- The base on which a robot arm's post stands, above a plywood deck.
- Datum: the post's axis; x toward the robot's rear.
- Above: the post's round foot, 72 mm across with a 40 mm bore. It has four M6 threads on a 53 mm circle at 45° to x, and its screws come from below.
- Below: two square tubes, 30 × 30 mm, along x at y ±52. M6 bolts pass down through them and the deck at x −86 and +54.
- Room: electronics begin at x −144 and +78, and at y −87.
- Loads from the arm: 36 N m of tilt in any direction, 36 N m of twist, and about 6 kg of weight. The arm reaches 0.9 m, so any tilt here shows at the hand.
- Cold, with drips.
- Needed: 5 a year.

The plate bridges two tubes and must hardly tilt. It is a flat blank of 8 mm aluminium 6061-T6, laser cut to 172 × 136 mm. That covers the tubes to 1 mm past their outer faces and stays inside the room given.

The worst tilt is sideways, across the tubes. It puts 36 / 0.104 = 346 N on each tube. At the post's screws, 33 mm further in, that makes 11.5 N m. The section there, less two holes, is 159 × 8² / 6 = 1700 mm³, so the stress is about 7 MPa. Strength would allow a thinner plate. The 8 mm serve stiffness, because the arm multiplies every tilt.

All eight holes are 6.6 mm for M6 and are drilled. The post's screw heads hang in the free space between the tubes, so they need no counterbores. Tumbling takes off the laser's edge, and anodising guards against the wet.

The part in build123d (millimetres):

```python
"""Arm plate, from its underside at z = 0 up. The post's axis, the brief's datum, stands at x = 76 here."""

import math
from build123d import *

RISER_Y = 52
PLATE_X = (-26, 146)
PLATE_Y = 68
PLATE_T = 8
PLATE_BOLT_XS = (-10, 130)
PLATE_BOLTS = [(x, side * RISER_Y) for side in (-1, 1) for x in PLATE_BOLT_XS]
POST_PCD = 53
ARM_X = 76


def broken(corners):
    """A closed outline with each corner (a, b, c) chamfered by c."""
    points = []
    for before, here, after in zip(corners[-1:] + corners[:-1], corners, corners[1:] + corners[:1]):
        for other in (before, after) if len(here) > 2 else (None,):
            share = here[2] / math.dist(here[:2], other[:2]) if other else 0
            points.append(tuple(here[i] + share * (other[i] - here[i]) if other else here[i] for i in (0, 1)))
    return points


def outline(corners, plane=Plane.XZ):
    """A sketch through corners; on the usual plane they are (radius, z) of a turned section."""
    return plane * Face(Wire.make_polygon(broken(list(corners))))


def rounded(corners, plane=Plane.XY):
    """A sketch through corners (a, b, radius)."""
    face = Face(Wire.make_polygon([c[:2] for c in corners]))
    for c in corners:
        if len(c) > 2:
            face = face.fillet_2d(c[2], [face.vertices().sort_by_distance(c[:2])[0]])
    return plane * face


def hole(at, along, d, depth, **more):
    """A hole from the face at `at`. More: tap (the thread), tap_depth, countersink, ream, blind."""
    return dict(at=tuple(at), along=tuple(along), d=d, depth=depth, **more)


def drill(holes):
    """Cuts holes in the piece that is being built."""
    tools = []
    for h in holes:
        r, depth, sink = h.get("ream", h.get("tap", h["d"])) / 2, h["depth"], h.get("countersink", 0) / 2
        mouth = [(0, -1), (sink, -1), (sink, 0), (r, sink - r)] if sink else [(0, -1), (r, -1)]
        thread = [(r, h["tap_depth"]), (h["d"] / 2, h["tap_depth"])] if "tap_depth" in h else []
        tip = h["d"] / 2 if thread else r
        shape = outline([*mouth, *thread, (tip, depth), (0, depth + 0.6 * tip * h.get("blind", False))])
        tools.append(Solid.revolve(shape, 360, Axis.Z).moved(Plane(h["at"], z_dir=h["along"]).location))
    add(tools, mode=Mode.SUBTRACT)


def polar(pcd, count, z, start=0):
    return [(pcd / 2 * math.cos(a), pcd / 2 * math.sin(a), z) for a in (math.radians(start + 360 * k / count) for k in range(count))]


UP, DOWN = (0, 0, 1), (0, 0, -1)
ARM_PLATE_PLAN = [(PLATE_X[0], -PLATE_Y, 6), (PLATE_X[1], -PLATE_Y, 6), (PLATE_X[1], PLATE_Y, 6), (PLATE_X[0], PLATE_Y, 6)]
POST_SCREWS = [(ARM_X + x, y) for x, y, _ in polar(POST_PCD, 4, 0, 45)]
ARM_PLATE_HOLES = [*(hole((*p, PLATE_T), DOWN, 6.6, PLATE_T) for p in PLATE_BOLTS + POST_SCREWS)]
plan = ARM_PLATE_PLAN
thickness = PLATE_T
holes = ARM_PLATE_HOLES

with BuildPart() as piece:
    extrude(rounded(plan), thickness, dir=UP)
    if holes:
        drill(holes)

result = piece.part
```
